- Job: lets a robot's column turn 185° either way from its middle position, then passes the crash load from a fixed rib to a crush pad.
- Datum: the column's turning axis, and the floor of a curved track that hangs under the column.
- Track: radii 174 to 215 mm, 41 mm high, closed above. Crush pads, 40 × 40 mm in section, leave ±32° free between them.
- A slot through the track's 13 mm floor runs from radius 174 to 191.5 mm.
- Fixed rib, opposite the track's middle when the column is at zero: 36 mm wide at its top, reaching out to radius 190 mm; its top is 16 mm below the datum floor, and its cast sides widen downward by 1° each.
- A cable guide begins at radius 194 mm below the track.
- Load: the pad crushes at 40 kN, at a radius of 194.5 mm.
- It must slide freely after years in a dusty hall.
- 400 a year.

The rib lies below the track and the pads lie in it, so the slider is a curved block with a nose that hangs through the slot.

**Angles.** The rib takes about 6° either side. To reach 185°, half the block and half the nose may together take 21°. I use 12.5° and 7.5°, which leaves 1°.

**Block.** Radii 174.3 to 214.7 mm and 40.6 mm high: 0.3 mm of play at each side, 0.4 mm in height, and a full face for the pad.

**Nose.** It is 36 mm long and so overlaps the rib by 20 mm. Its outer radius of 191 mm clears the slot and the cable guide. Its ends are radial and upright, and the rib widens downward, so the rib first touches its lower inner corner, at a radius of about 175 mm. There the pad's 40 kN becomes 44 kN. It acts square to the rib's side, and so 6° + 7.5° = 13.5° askew to the nose: 43 kN along the track and 10.3 kN outward. With a lever of 36 mm at worst and a root of 16.7 × 48 mm, bending is about 240 MPa along the track and 165 MPa outward, together 405 MPa at a corner of the root. The C45 planned for the slider does not bear that: normalised, it yields at about 305 MPa. The steel must change to 42CrMo4, quenched and tempered, which yields at about 650 MPa; the shape stays.

It is milled from a block in two set-ups, tumbled and blackened. One solid piece leaves no joint in the load path.

The model, in FreeCAD:

```python
"""Stop slider."""

import FreeCAD as App
import Part
from FreeCAD import Vector

SLIDER = (174.3, 214.7, 12.5, 40.6, 3)
SLIDER_NOSE = (174.3, 191, 7.5, 36, 2)


def arc_block(inner, outer, half, height, radius):
    """A piece of a ring about z with round corners, standing on z = 0; its middle lies on +x."""
    near, far = (Part.makeCircle(r, Vector(0, 0, 0), Vector(0, 0, 1), -half, half) for r in (inner, outer))
    start = Part.makeLine(near.valueAt(near.FirstParameter), far.valueAt(far.FirstParameter))
    end = Part.makeLine(far.valueAt(far.LastParameter), near.valueAt(near.LastParameter))
    outline = Part.Wire([start, far, end, near])
    block = Part.Face(outline).extrude(Vector(0, 0, height))
    corners = [e for e in block.Edges if abs(e.CenterOfMass.z - height / 2) < 1e-4]
    return block.makeFillet(radius, corners)


slider = arc_block(*SLIDER)
nose = arc_block(*SLIDER_NOSE).translated(Vector(0, 0, -SLIDER_NOSE[3]))

result = slider.fuse(nose).removeSplitter()
Part.show(result)
```
